This is the turning top of a bench robot's base. It carries the arm and is driven by a belt. Heights are from the tops of the rollers, radii from the vertical axis.

- Twelve rollers, 5 mm wide, support it at radius 74 to 79, height 0.
- A 6810 bearing (50 × 65 × 7) centres it from −11 to −4. A retainer below clamps the inner ring with four M4 screws on radius 19.5, at 45° and every 90°.
- A 10 mm GT2 belt runs from +2 to +12; 270 teeth are needed.
- The arm's body sits at +28: M5 screws at (−71, ±19) and (66, ±19), 5 mm pins at (−71, 0) and (66, 0), 12 mm deep.
- Two 4 mm cables rise through the middle. One leaves forward, one at 238°, radius 57 to 66.
- A 4 × 2 home magnet faces down at radius 49.7, 333°, height +0.5.
- A fixed housing stands at radius 91.5.
- Load: 86 N down, 26 N m overturning, 12 N m drive torque. Dry, indoors.
- 50 a year.

The overturning moment governs. About the front rollers it lifts the hub with (26 − 86 × 0.076) / 0.076 ≈ 256 N, so the hub has to pull as well as centre.

I print it in PETG with the deck on the bed. Teeth, race and hub then stand upright, and the race is solid where the rollers press.

The hub is 49.95 mm in the bearing and ends 0.3 mm short of its lower face, so the retainer clamps the ring and not the plastic. Above the bearing it widens to 54.6 mm, the ring's own shoulder. The M4 screws go into inserts round a 26 mm cable bore.

The deck is 5 mm thick, with six 3 mm ribs from hub to rim. The race runs from radius 73 to 86.6, wider than the rollers on both sides. Belt teeth are cut straight into the rim, and a collar of radius 90 above them keeps the belt from climbing, 1.5 mm clear of the housing.

The model, in FreeCAD:

```python
"""Turret, deck up. The tops of the rollers are at Z = 112."""

import FreeCAD as App
import Part
from FreeCAD import Vector
from math import atan2, cos, degrees, hypot, pi, radians, sin

SHOULDER_OFFSET = 20
RANGES = {"base": (-170, 170), "shoulder": (-80, 80), "elbow": (-45.5, 154.5), "forearm roll": (-150, 150), "wrist pitch": (-90, 90), "tool roll": (-170, 170)}
HOME_END, HOME_MARGIN = {"base": -1, "shoulder": 1, "elbow": -1, "forearm roll": -1, "wrist pitch": 1, "tool roll": 1}, 2
HOME = {axis: RANGES[axis][end > 0] - end * HOME_MARGIN for axis, end in HOME_END.items()}
PRESS, SLIP, RUN, LEAD_IN = 0.04, 0.1, 0.3, 0.5
HOME_MAGNET = (4, 2)
BEARINGS = {  # bore, outside, width, outside of the inner ring
    "625": (5, 16, 5, 8.5), "698": (8, 19, 6, 11.5), "6802": (15, 24, 5, 17.9), "6902": (15, 28, 7, 19.2), "6804": (20, 32, 7, 23.8),
    "6806": (30, 42, 7, 33.8), "6810": (50, 65, 7, 54.6), "6812": (60, 78, 10, 65.4), "6713": (65, 80, 7, 70),
}
TURRET_TEETH = 270


class GT2:
    pitch = 2
    cord = 0.254  # the pitch line lies so far above the pulley's tips
    depth = 0.76


CENTRE_BEARING_Z = 101
RACE_Z, BELT_Z, RIM_Z, TURRET_TOP, TURRET_R = 112, 114, 125, 140, 90
HUB_BORE = 26
HUB_SCREW_R = 19.5
BASE_SENSOR = (-48, 13)
HARNESS_ANGLE = 238  # one of the harness's two cables leaves through the deck at this angle
PIN = (5, 24)
BODY_SCREWS = [(x, z) for x in (-91, 46) for z in (-19, 19)]
BODY_PINS = (-91, 46)
CENTRE = [(0, 0)]
Z_AXIS = Vector(0, 0, 1)


def polar(r, angle):
    return r * cos(radians(angle)), r * sin(radians(angle))


def turned_by(at, angle):
    return polar(hypot(*at), degrees(atan2(at[1], at[0])) + angle)


def circle_of(r, count, start=0):
    return [polar(r, start + 360 * k / count) for k in range(count)]


def polygon(points):
    return Part.Face(Part.makePolygon(points + points[:1]))


def radial(profile, length, angle):
    """A profile of (across, Z), extruded outward from the Z axis at that angle."""
    face = polygon([Vector(0, x, z) for x, z in profile])
    return face.extrude(Vector(length, 0, 0)).rotated(Vector(), Z_AXIS, angle)


def slot(d, r, z, angle):
    """A slot along the radius at that angle."""
    (a, b), w = r, d / 2
    wire = Part.Wire([
        Part.LineSegment(Vector(a, -w, z[0]), Vector(b, -w, z[0])).toShape(),
        Part.Arc(Vector(b, -w, z[0]), Vector(b + w, 0, z[0]), Vector(b, w, z[0])).toShape(),
        Part.LineSegment(Vector(b, w, z[0]), Vector(a, w, z[0])).toShape(),
        Part.Arc(Vector(a, w, z[0]), Vector(a - w, 0, z[0]), Vector(a, -w, z[0])).toShape(),
    ])
    return Part.Face(wire).extrude(Vector(0, 0, z[1] - z[0])).rotated(Vector(), Z_AXIS, angle)


def tip_r(teeth, belt=GT2):
    return teeth * belt.pitch / 2 / pi - belt.cord


def gt2_ring(teeth, z):
    """The grooves of a large wheel are drawn with straight flanks, and the nozzle rounds them"""
    r = tip_r(teeth)
    groove = [(r, -0.66), (r - GT2.depth, -0.3), (r - GT2.depth, 0.3), (r, 0.66)]
    points = [Vector(*polar(radius, 360 * k / teeth + degrees(along / r)), z) for k in range(teeth) for radius, along in groove]
    return polygon(points)


def ribs(count, start, thick, r, z):
    """Radial ribs round Z."""
    rib = Part.makeBox(r[1] - r[0], thick, z[1] - z[0], Vector(r[0], -thick / 2, z[0]))
    return [rib.rotated(Vector(), Z_AXIS, start + 360 * k / count) for k in range(count)]


def boss(d, z0, z1, at=CENTRE):
    return [Part.makeCylinder(d / 2, z1 - z0, Vector(x, y, z0)) for x, y in at]


def turned(profile, at=CENTRE):
    """A profile of (radius, height), revolved at each place."""
    body = polygon([Vector(r, 0, z) for r, z in profile]).revolve(Vector(), Z_AXIS, 360)
    return [body.translated(Vector(x, y, 0)) for x, y in at]


def seat(d, mouth, floor, at=CENTRE, lead=LEAD_IN):
    """A bore with a lead-in at its mouth."""
    way = lead if floor > mouth else -lead
    return turned([(0, mouth), (d / 2 + lead, mouth), (d / 2, mouth + way), (d / 2, floor), (0, floor)], at)


def spigot(d, root, end, at=CENTRE, lead=LEAD_IN):
    """A boss with a lead-in at its end."""
    way = lead if end > root else -lead
    return turned([(0, root), (d / 2, root), (d / 2, end - way), (d / 2 - lead, end), (0, end)], at)


def insert_holes(d, mouth, floor, at):
    return seat(d + 1, mouth, floor, at, lead=0.3)


def glued_seat(size, mouth, way, at):
    """The pocket of a magnet or a sensor."""
    return seat(size[0] + SLIP, mouth, mouth + way * size[1], at, lead=0.3)


def on_turret(x, z):
    """A place on the deck, from the shoulder's X and Z."""
    return x + SHOULDER_OFFSET, -z


HUB_SCREWS = circle_of(HUB_SCREW_R, 4, 45)
BASE_MAGNET = turned_by(BASE_SENSOR, -HOME["base"])


def make_turret():
    inner, _, width, shoulder = BEARINGS["6810"]
    hub_end, underside = CENTRE_BEARING_Z + RUN, TURRET_TOP - 5
    screws, pins = [on_turret(*at) for at in BODY_SCREWS], [on_turret(x, 0) for x in BODY_PINS]
    turret = turned([(0, RACE_Z), (86.6, RACE_Z), (86.6, RACE_Z + 0.5), (85.6, BELT_Z - 0.5), (84.5, BELT_Z - 0.5), (84.5, RIM_Z), (TURRET_R - 1.5, RIM_Z), (TURRET_R, RIM_Z + 1.5),
                     (TURRET_R, TURRET_TOP - 2), (TURRET_R - 2, TURRET_TOP), (0, TURRET_TOP)])[0]

    # the hollow underside, its ribs and the hub
    turret = turret.cut(Part.makeCylinder(146 / 2, underside - RACE_Z, Vector(0, 0, RACE_Z)))
    turret = turret.multiFuse(
        ribs(6, 30, 3, (20, 74), (RACE_Z + 4, underside))
        + boss(13, RACE_Z + 6, underside, screws + pins)
        + boss(9, RACE_Z + 0.5, underside, [BASE_MAGNET])
        + boss(shoulder, CENTRE_BEARING_Z + width, underside)
        + spigot(inner - SLIP / 2, CENTRE_BEARING_Z + width, hub_end)
    ).removeSplitter()
    holes = (
        seat(HUB_BORE, hub_end, TURRET_TOP)
        + insert_holes(4, hub_end, hub_end + 9, HUB_SCREWS)
        + insert_holes(5, TURRET_TOP, TURRET_TOP - 10, screws)
        + seat(PIN[0] - PRESS, TURRET_TOP, TURRET_TOP - PIN[1] / 2, pins)
        + glued_seat(HOME_MAGNET, RACE_Z + 0.5, 1, [BASE_MAGNET])
    )

    # ways of the harness
    ways = [
        radial([(0, RACE_Z + 0.5), (6, RACE_Z + 7), (6, underside), (-6, underside), (-6, RACE_Z + 7)], 30, HARNESS_ANGLE),
        slot(11, (57, 66), (RACE_Z + 4, TURRET_TOP), HARNESS_ANGLE),
        radial([(0, RACE_Z + 2), (7, RACE_Z + 10), (7, TURRET_TOP), (-7, TURRET_TOP), (-7, RACE_Z + 10)], 24, 0),
    ]
    for tool in holes + ways:
        turret = turret.cut(tool)
    turret = turret.removeSplitter()

    height = RIM_Z - (BELT_Z - 0.5)
    ring = gt2_ring(TURRET_TEETH, BELT_Z - 0.5).extrude(Vector(0, 0, height))
    ring = ring.cut(Part.makeCylinder(166 / 2, height, Vector(0, 0, BELT_Z - 0.5)))
    return turret.fuse(ring)


result = make_turret()
Part.show(result)
```
